A handler holds up a running robot by a rope on two eye bolts at its upper back. Each bolt needs a seat on the frame, as the plastic shell between them can carry nothing.

From the centre of the bolt's seat, in mm:

- the eye bolt is M8 with a thread 13 long and a collar 20 across; it points straight back, and its ring lies flat, with its centre 18 behind the seat; the rope's hook pulls on the ring's far side, 32 behind the seat;
- the frame's side plate is upright, its outer face 11 toward the robot's middle; it has two 5.5 holes, 33 ahead of the seat, 7 above and 7 below the bolt's axis, screwed from inside;
- the shell, up to 25 ahead of the seat, has a 21 hole round the bolt's axis;
- the shoulder drive's axis runs across the robot, 73 ahead of the seat and 14 below it; the drive's flange, 72 across, begins 10 outward of the bolt's axis.

Worst load: the robot, 30 kg, caught on one bolt with a jerk of three, 0.9 kN upward, taken as 1 kN. One shape must serve left and right. 1,000 a year.

The bolt stands beside the plate and well behind its holes, so the lug is a small block on the plate with a round post to the rear. Milled from 7075 it is one piece.

The post is 18 mm across, which passes the shell's hole with 1.5 mm to spare all round. Where it leaves the block, 27 mm ahead of the seat, the pull bends it with 1 kN × 59 mm = 59 N m. Over a modulus of 573 mm³ that is 103 MPa. The M8 thread is 17 deep and ends before that section.

The eye bolt is wrong as it lies: it may be pulled sideways only in the plane of its ring, and an upward pull goes across a flat one. The ring must be turned upright, by a shim of up to 0.6 mm under the bolt's collar. The hook then pulls up nearer the seat, so the loads worked out here are on the safe side.

The block is 26 mm high and 12 thick, with its outer corners rounded to 10 mm. Its outer face is 9.5 mm from the bolt's axis, which clears the shoulder drive's flange by 0.5 mm. Two M5 threads, 13 deep, take the plate's screws. These resist the turning moment over only 14 mm: 1 kN × 65 / 14 = 4.6 kN each, or about 330 MPa in shear on 14.2 mm². Class 10.9 screws hold this.

The lug is alike above and below the bolt, so turned over it fits the other side.

CAD program (build123d, mm):

```python
"""Sling lug. From the eye bolt's seat (z = 0) forward; its +x side lies on the side plate."""

import math
from build123d import *

SLING = (93, -73, 407)  # the eye bolts' seats
FRAME_X = 76
FRAME_T = 6
CUT = Mode.SUBTRACT
BASE = (Align.CENTER, Align.CENTER, Align.MIN)
X = Vector(1, 0, 0)


def facing(origin, z_dir, x_dir=None):
    return Plane(origin, x_dir=x_dir, z_dir=z_dir)


def rounds(spots, diameter, z0, z1, at=Plane.XY, mode=Mode.ADD):
    with Locations(at), Locations(*[(x, y, min(z0, z1)) for x, y in spots]):
        Cylinder(diameter / 2, abs(z1 - z0), align=BASE, mode=mode)


def holes(spots, diameter, z0, z1, at=Plane.XY):
    rounds(spots, diameter, z0, z1, at, CUT)


def drilled(mouths, diameter, depth):
    """A hole into the face at each plane."""
    with Locations(*mouths), Locations((0, 0, -depth)):
        Cylinder(diameter / 2, depth + 1, align=BASE, mode=CUT)


def wrapped(circles):
    """The face inside a band laid anticlockwise round (x, y, radius); a negative radius is a hollow, 0 a sharp corner."""
    runs = []
    for (ax, ay, ar), (bx, by, br) in zip(circles, circles[1:] + circles[:1]):
        heading = math.atan2(by - ay, bx - ax) - math.asin((br - ar) / math.hypot(bx - ax, by - ay))
        out = Vector(math.sin(heading), -math.cos(heading))
        runs.append((Vector(ax, ay) + out * ar, Vector(bx, by) + out * br))
    edges = []
    for (start, end), (following, _) in zip(runs, runs[1:] + runs[:1]):
        edges.append(Edge.make_line(start, end))
        if (following - end).length > 1e-6:
            edges.append(Edge.make_tangent_arc(end, end - start, following))
    return Face(Wire(edges))


def prism(outline, z0, z1, at=Plane.XY, mode=Mode.ADD):
    extrude(at.offset(z0) * outline, z1 - z0, dir=at.z_dir, mode=mode)


SLING_LUG = (-46, -34, 13, 7)  # back, front, half its height, half the pitch of its screws

back, front, half, pitch = SLING_LUG
reach = SLING[0] - FRAME_X - FRAME_T
with BuildPart() as part:
    prism(wrapped([(reach, -half, 0), (reach, half, 0), (0.5, half - 10, 10), (0.5, 10 - half, 10)]), SLING[1] - front, SLING[1] - back)
    rounds([(0, 0)], 18, SLING[1] - back, 0)
    holes([(0, 0)], 8, -17, 0)  # M8, for a DIN 580 eye bolt
    drilled([facing((reach, y, SLING[1] - (back + front) / 2), X) for y in (-pitch, pitch)], 5, 13)

result = part.part
```
